A suction nozzle rides up and down beside a screwdriver bit. This part joins the nozzle's holder to a miniature rail carriage above and behind it. Datum: bit axis x = y = 0, y to the rear, z = 0 at the underside of the screwdriver's foot.

- Rail carriage: front face at y = 47, 27 mm wide, four M3 threads 3.5 mm deep at x = ±10, z = 11.85 and 26.85. The part must stand parallel to the rail.
- Nozzle holder: meets the part at z = -47, with two M3 screws from below at x = ±5.5, y = 43.
- A 5.5 mm coil spring presses down at z = 37 on a 3 mm pin, at x = 0, y = 43, with up to 5 N.
- The part travels 12 mm up, in a slot 34 mm wide that closes at z = 49. The screwdriver's foot has its rear face at y = 38.5.
- In a crash the drive pushes up at the bit axis with 339 N.
- 600 a year.

The crash load sizes the arm. 339 N acts 43 mm ahead of it and makes 14.5 N m. In the narrow lower part, 20 by 8.2 mm, that gives about 65 MPa, well inside what 6061-T6 bears. The arm is milled from that alloy, which keeps the floating mass low, and anodised.

It fills the depth from the carriage's face to 0.3 mm behind the foot's plane. The arm slides past the foot, and with its front face in that plane it would have no gap, and could rub or jam; so the whole face lies at y = 38.8. The carriage's screws have their seats at y = 41.9, which leaves their 3 mm heads 0.1 mm below the face. The upper part is 32 mm wide and runs in the slot with 1 mm at each side. Its top, at z = 37, leaves the 12 mm of travel.

A 2 mm lip on the rear bears on the carriage's side and sets the arm parallel to the rail while its screws are tightened. Their seats are sunk 3.1 mm, and an M3 by 8 then enters 2.9 mm. The spring's pin is pressed into a reamed hole, and two threads in the lower end take the holder.

CAD program (CadQuery, mm):

```python
"""Nozzle arm."""

import cadquery as cq

SIDES = (-1, 1)
CLEAR = {3: 3.4, 4: 4.5, 5: 5.5, 6: 6.6, 8: 9}  # clearance holes
COUNTERBORE = {3: (6, 3.4), 4: (8, 4.4), 5: (10, 5.4)}  # diameter and depth for cap screws
PRESS = 0.02
BLOCKS = {  # top above the seat, gap, width, length, steel length, holes along and across, thread, its depth, rail
    15: (28, 4.3, 34, 61.4, 39.4, 26, 26, 4, 5, 15),
    12: (13, 3, 27, 34.7, 21.7, 15, 20, 3, 3.5, 12),
    "12 long": (13, 3, 27, 45.4, 32.4, 20, 20, 3, 3.5, 12),  # 36 N m of static pitching moment
}
MINI_W = BLOCKS[12][2]
MINI_L = BLOCKS[12][3]
TOOL_BACK_Y = (38.5, 47)
FLOAT_RAIL_Z = (2, 107)
NOZZLE_BLOCK_AT = FLOAT_RAIL_Z[0] + MINI_L / 2
LIP_H = 2
LIP_OUT = 16
ARM_LIP_Z = (8, 32)
ARM_TOP = 37
ARM_W = 20
ARM_BOLTS = 5.5
ARM_Y = 43
ARM_GAP = 0.3  # to the screwdriver's foot, past which the arm slides
NOZZLE_FOOT_Z = (-55, -47)

low, half = NOZZLE_FOOT_Z[1], ARM_W / 2
right = [(half, low), (half, 0), (LIP_OUT, 6), (LIP_OUT, ARM_TOP)]

lip = cq.Workplane("XY", origin=(MINI_W / 2, TOOL_BACK_Y[1], ARM_LIP_Z[0])).box(
    LIP_OUT - MINI_W / 2, LIP_H, ARM_LIP_Z[1] - ARM_LIP_Z[0], centered=False
)

arm = (
    cq.Workplane("XZ", origin=(0, TOOL_BACK_Y[1], 0))
    .polyline(right + [(-x, z) for x, z in right[::-1]])
    .close()
    .extrude(TOOL_BACK_Y[1] - TOOL_BACK_Y[0] - ARM_GAP)
)
arm = arm.edges("|Y").edges(">>Z[1]").fillet(4.5)
arm = arm.edges("|Y").edges(">Z").fillet(2.5)
arm = arm.union(lip)

# measured from the foot's plane, so sunk 3.1 in the arm
arm = (
    arm.copyWorkplane(cq.Workplane("XZ", origin=(0, TOOL_BACK_Y[0], NOZZLE_BLOCK_AT)))
    .rarray(BLOCKS[12][6], BLOCKS[12][5], 2, 2)
    .cboreHole(CLEAR[3], *COUNTERBORE[3], depth=9)
)

# reamed for the spring's pin
arm = (
    arm.copyWorkplane(cq.Workplane("XY", origin=(0, ARM_Y, ARM_TOP)))
    .circle((3 - PRESS) / 2)
    .cutBlind(-9)
)

arm = (
    arm.copyWorkplane(cq.Workplane("XY", origin=(0, ARM_Y, low)))
    .pushPoints([(side * ARM_BOLTS, 0) for side in SIDES])
    .circle(3 / 2)
    .cutBlind(9)
)

result = arm
```
